A quadcopter's 8 g flight camera is held between two metal cage plates. This piece sits between the camera's left side and the left plate, keeps vibration off the picture, and holds the tilt by friction. 2,000 a year.

Datum: aircraft centre, x to the left, y rearward, z up from the ground, in mm.
- Camera side face at x 10, with an M2 thread 3 deep at (y -64, z 29.5), the tilt axis. The screw is M2 x 4 with a 3.8 head.
- Plate from x 10.3 to 13.9. Its window has corners (y, z): (-66.3, 40.6), (-63, 41.3), (-46.8, 35.6), (-53.2, 32.6), (-57.6, 23.6), (-71.3, 23.4), (-73.2, 26).
- Round the window the plate's inner face is recessed by 1, reaching 0.6 above its top and at least 1 past it elsewhere.
- Tilt is set by hand, 0 to 30° up. A 10 g stop puts 0.8 N on the camera.
- Nothing may stand proud of the plate outside.

Friction and damping both ask for something soft under a steady squeeze, so this is moulded TPU. A plug fills the plate's window, drawn 0.2 oversize all round so that it grips. It stops 0.4 short of the plate's outer face.

Inside, a rim 1.45 thick spreads past the window into the recess, so the cushion can't be pushed out through the plate. Its face stands at x 9.85, which presses it 0.15 into the camera.

The screw passes a 2.2 hole on the tilt axis. Its head sits in a pocket whose floor is at x 11.7, leaving 1.85 of TPU under it. Tightened until that is 1.55, the screw squeezes 0.15 on each side, and this sets the friction. Nothing hard stops the screw there, so removable thread lock in the camera's thread keeps it from backing out under vibration or when the tilt is set. A curved slot runs through the piece beside the screw, and a small three-cornered pocket lies behind it.

The part in build123d (millimetres):

```python
"""Cushion left."""

import functools
import math
from build123d import *

CLEAR_M2 = 2.2
GRIP = 0.15  # a side, by which a soft piece squeezes what it holds
CAGE_IN, CAGE_T, CAGE_RELIEF = 10.3, 3.6, 1
CAGE_WINDOW = [(-66.3, 40.6, 1.5), (-63, 41.3, 1.5), (-46.8, 35.6, 0.8), (-53.2, 32.6, 1), (-57.6, 23.6, 1.5), (-71.3, 23.4, 1), (-73.2, 26, 1)]
CAMERA_AT = (-64, 29.5)
CAMERA_W = 20
CUSHION_FLOOR, CUSHION_PRESS = 11.7, 0.2  # squeezed by so much all round in the window
CUSHION_FACE = CAMERA_W / 2 - GRIP
RIGHT = (1, 0, 0)


def path(start, *steps):
    """A face within lines and arcs: a step is a point, or (a point on the arc, its end)."""
    edges, here = [], start
    for step in steps:
        arc = isinstance(step[0], tuple)
        end = step[1] if arc else step
        if math.dist(here, end) > 1e-6:
            edges.append(Edge.make_three_point_arc(here, *step) if arc else Edge.make_line(here, end))
        here = end
    if math.dist(here, start) > 1e-6:
        edges.append(Edge.make_line(here, start))
    face = Face(Wire(edges))
    return face if face.normal_at().Z > 0 else -face


def outline(corners):
    """A face within corners (x, y) or (x, y, radius)."""
    steps = []
    for before, corner, after in zip(corners[-1:] + corners[:-1], corners, corners[1:] + corners[:1]):
        if len(corner) == 2:
            steps.append(corner)
            continue
        p = Vector(*corner[:2])
        a, b = (Vector(*before[:2]) - p).normalized(), (Vector(*after[:2]) - p).normalized()
        half, r = math.acos(a.dot(b)) / 2, corner[2]
        first, mid, last = (tuple(v)[:2] for v in (p + a * (r / math.tan(half)), p + (a + b).normalized() * (r / math.sin(half) - r), p + b * (r / math.tan(half))))
        steps += [first, (mid, last)]
    return path(*steps)


def grown(face, by):
    return Face(face.outer_wire().offset_2d(by))


def side(x):
    return Plane.YZ.offset(x)


CUSHION_POCKET = [(-65.6, 39.3, 1), (-63, 39.9, 1), (-56.4, 37.6, 1), (-55.8, 30.6, 1), (-58.6, 26.6, 1), (-70.3, 24.8, 0.8), (-71.5, 26.3, 0.8)]
CUSHION_SLOT = [(-65.2, 38.9, 0.8), (-63, 39.4, 1), (-56.9, 37.2, 1), (-56.4, 31, 1), (-59, 28.3, 0.5), (-60.4, 34, 2), (-63.4, 36, 2), (-66.8, 35, 0.5)]
CUSHION_RIM = [(-67.2, 41.6, 1.5), (-62.8, 41.6, 1.5), (-44.8, 36.4, 0.8), (-52.3, 31.8, 1), (-56.9, 22.4, 2), (-72, 22.4, 1.5), (-74.6, 25.8, 1.5)]
CUSHION_EYE = [(-55, 37, 0.5), (-51, 35.4, 0.4), (-54.6, 33.6, 0.5)]


@functools.cache
def make_cushion_left():
    with BuildPart() as cushion:
        extrude(side(CUSHION_FACE) * outline(CUSHION_RIM), CAGE_IN + CAGE_RELIEF - CUSHION_FACE, dir=RIGHT)
        extrude(side(CAGE_IN + CAGE_RELIEF) * grown(outline(CAGE_WINDOW), CUSHION_PRESS), CAGE_T - CAGE_RELIEF - 0.4, dir=RIGHT)
        for pocket in (CUSHION_POCKET, CUSHION_EYE):
            extrude(side(CUSHION_FLOOR) * outline(pocket), CAGE_T, dir=RIGHT, mode=Mode.SUBTRACT)
        with BuildSketch(side(CUSHION_FACE)):
            add(outline(CUSHION_SLOT))
            with Locations(CAMERA_AT):
                Circle(CLEAR_M2 / 2)
        extrude(amount=CAGE_T, mode=Mode.SUBTRACT)
    return cushion.part


result = make_cushion_left()
```
